We need one small gear that serves four drives of a floor machine: a swivel, a lift with two of them, and two sliding stages. The lift's two sit on one shaft, hub toward hub, with their keys in line, and climb two racks whose teeth stand level. That makes 150 a year.

It meshes with racks 15 mm wide and with a 120-tooth ring, all module 1.5 and 20°. Its axis stands 15 mm from a rack's pitch line and 105 mm from the ring's axis. The shaft is 12 mm, with a 4 x 4 x 20 parallel key; on the gearmotors only its last 25 mm are free, up to an 18 mm shoulder, and the teeth must lie flush with the free end.

The worst load is 1,940 N at the teeth, when the lift stalls on one gear. Speed is up to 120 rpm, both ways. The tightest guard leaves a 36 mm bore round it. It runs greased, with some cement dust, and must not creep along the shaft.

The 15 mm axis distance at module 1.5 fixes 20 teeth, with a tip diameter of 33 mm that clears the 36 mm guard. The face is 15 mm, as wide as the racks. At 1,940 N the tooth root sees 1,940 / (15 x 1.5 x 0.32) = 269 MPa, which C45 carries without hardening, as a stall is rare.

The blank is turned and reamed, then hobbed, broached and blackened. The keyway is broached in line with the middle of a tooth, so that the lift's two gears mesh in step; at a random angle they could stand up to half a pitch, 2.4 mm, apart. A hub lengthens it to 25 mm, which fills the shaft up to its shoulder and covers the whole key. The hub is 25 mm across, below the 26.25 mm root circle, so the hob runs out over it freely.

An M4 set screw in the hub stops axial creep. It sits opposite the keyway, where the wall is whole, and clear of the teeth. The keyway reaches 7.8 mm from the axis and leaves 4.7 mm of hub outside it.

The model, in FreeCAD:

```python
"""Pinion."""

import math
import FreeCAD as App
import Part
from FreeCAD import Vector

X = Vector(1, 0, 0)
Z = Vector(0, 0, 1)
LEAD_IN = 0.5
MODULE, PRESSURE_ANGLE, BACKLASH = 1.5, 20, 0.15
PINION_TEETH = 20
TOOTH_PITCH = math.pi * MODULE
PINION_FACE, PINION_L, PINION_HUB = 15, 25, 25
DRIVE_SHAFT, DRIVE_KEY, DRIVE_KEYWAY = 12, 4, 7.8  # DIN 6885
GRUB = 4


def polar(radius, angle):
    return Vector(radius * math.cos(math.radians(angle)), radius * math.sin(math.radians(angle)), 0)


def teeth(count):
    """The involute outline of a spur gear, a tooth on +x."""
    pitch_r = MODULE * count / 2
    base_r, root_r, tip_r = pitch_r * math.cos(math.radians(PRESSURE_ANGLE)), pitch_r - 1.25 * MODULE, pitch_r + MODULE
    involute = lambda r: math.tan(a := math.acos(min(base_r / r, 1))) - a
    half = lambda r: math.degrees((TOOTH_PITCH - 2 * BACKLASH) / (4 * pitch_r) + involute(pitch_r) - involute(r))
    flank = lambda k, r, side: polar(r, 360 * k / count + side * half(r))
    edges = []
    for k in range(count):
        edges += [
            Part.Arc(*[flank(k, r, -1) for r in (root_r, pitch_r, tip_r)]).toShape(),
            Part.LineSegment(flank(k, tip_r, -1), flank(k, tip_r, 1)).toShape(),
            Part.Arc(*[flank(k, r, 1) for r in (tip_r, pitch_r, root_r)]).toShape(),
            Part.LineSegment(flank(k, root_r, 1), flank(k + 1, root_r, -1)).toShape(),
        ]
    return Part.Face(Part.Wire(edges))


gear = teeth(PINION_TEETH).extrude(Z * PINION_FACE)
hub = Part.makeCylinder(PINION_HUB / 2, PINION_L - LEAD_IN)
hub_chamfer = Part.makeCone(PINION_HUB / 2, PINION_HUB / 2 - LEAD_IN, LEAD_IN, Vector(0, 0, PINION_L - LEAD_IN))
part = gear.multiFuse([hub, hub_chamfer]).removeSplitter()

bore = Part.makeCylinder(DRIVE_SHAFT / 2, PINION_L)
seat = Part.makeCone(DRIVE_SHAFT / 2, DRIVE_SHAFT / 2 + LEAD_IN, LEAD_IN, Vector(0, 0, PINION_L - LEAD_IN))
grub = Part.makeCylinder(GRUB / 2, (PINION_HUB - DRIVE_SHAFT) / 2 + 1, Vector(-PINION_HUB / 2, 0, (PINION_FACE + PINION_L) / 2), X)
keyway = Part.makeBox(DRIVE_KEYWAY, DRIVE_KEY, PINION_L, Vector(0, -DRIVE_KEY / 2, 0))
for tool in (bore, seat, grub, keyway):
    part = part.cut(tool)

result = part.removeSplitter()
Part.show(result)
```
